Keep dust and water jets out of the joint between an encoder's cast cover and the flat rear face of a motor. Positions are from the motor's axis, y upward.

1. The cover's foot is 85 mm square with 8 mm corners. Above it a neck, 42 mm wide, rises to y = 60.2 mm.
2. The cover's room is an octagon, 76 mm across flats, with a neck 36 mm wide that ends at y = 54.2 mm. It must stay open.
3. Four M4 screws stand in a 69 mm square. Washers 9 mm across and 0.8 mm thick lie round them between the two faces and set the gap.
4. The cover is thin, so the seal may press only lightly. The joint is opened for service.
5. Temperature: about 100 °C. Quantity: 6,000 a year.

The washers fix the gap at 0.8 mm, so the seal only has to fill it. Solid rubber squeezed that far would bow a thin cover between its screws. Closed-cell foam of 1.2 mm gives way by a third under little force and passes no water.

A steel-rule die cuts it from sheet in one stroke. The outline follows the foot and the neck to y = 60.2 mm, and the window matches the cover's room. The band is 4.5 mm wide along the foot's flats, 6 mm across the top of the neck and about 3 mm at the neck's sides, which is its narrowest place.

The four holes are 9.2 mm, so the washers lie inside them, metal to metal, and the foam can't creep under. They leave 3.4 mm of foam to the outer edge. Heat will set the foam in time, so a new gasket goes in whenever the cover is opened.

The model, in FreeCAD:

```python
"""Cover gasket."""

import math
import FreeCAD as App
import Part
from FreeCAD import Vector

FOAM = 1.2
GASKET_GAP = 0.8
STOP_WASHER = (4.3, 9, GASKET_GAP)
SIGNAL_SEAT = 60.2
COVER_AF = 82
COVER_NECK = 42
COVER_WALL = 3
COVER_SEAT_T = 6
COVER_FOOT = 85
COVER_SCREWS = 69


def tan(degrees):
    return math.tan(math.radians(degrees))


def square_of(side):
    return [(x * side / 2, y * side / 2) for x, y in ((1, 1), (-1, 1), (-1, -1), (1, -1))]


COVER_HOLES = square_of(COVER_SCREWS)


def outline(*corners):
    """A closed outline through (x, y, corner radius)."""
    points, pieces = [Vector(x, y, 0) for x, y, radius in corners], []
    for k, (x, y, radius) in enumerate(corners):
        point = points[k]
        come = (point - points[k - 1]).normalize()
        go = (points[(k + 1) % len(points)] - point).normalize()
        half = come.getAngle(go) / 2
        back = radius * math.tan(half)
        middle = point + (go - come).normalize() * (radius / math.cos(half) - radius)
        pieces.append((point - come * back, middle, point + go * back))
    edges = []
    for k, (start, middle, end) in enumerate(pieces):
        edges.append(Part.LineSegment(pieces[k - 1][2], start).toShape())
        edges.append(Part.Arc(start, middle, end).toShape())
    return Part.Face(Part.Wire(edges))


def cover_corners(inset, seat):
    """An octagon with a neck that ends at y = seat; inset moves its sides in from the cover's outside."""
    a, neck = COVER_AF / 2 - inset, COVER_NECK / 2 - inset
    b, radius = a * tan(22.5), 8 - inset
    side = [(b, -a, radius), (a, -b, radius), (a, b, radius), (neck, a + b - neck, 3 + inset), (neck, seat, 2)]
    return side + [(-x, y, r) for x, y, r in side[::-1]]


COVER_ROOM_TOP = SIGNAL_SEAT - COVER_SEAT_T


def cover_gasket_corners():
    a, neck, r = COVER_FOOT / 2, COVER_NECK / 2 + 0.2, (COVER_FOOT - COVER_SCREWS) / 2
    side = [(a, -a, r), (a, a, r), (neck, a, 1), (neck, SIGNAL_SEAT, 2)]
    return side + [(-x, y, r) for x, y, r in side[::-1]]


gasket = outline(*cover_gasket_corners()).extrude(Vector(0, 0, FOAM))
gasket = gasket.cut(outline(*cover_corners(COVER_WALL, COVER_ROOM_TOP)).extrude(Vector(0, 0, FOAM)))
for x, y in COVER_HOLES:
    gasket = gasket.cut(Part.makeCylinder(STOP_WASHER[1] / 2 + 0.1, FOAM + 2, Vector(x, y, -1)))

result = gasket
Part.show(result)
```
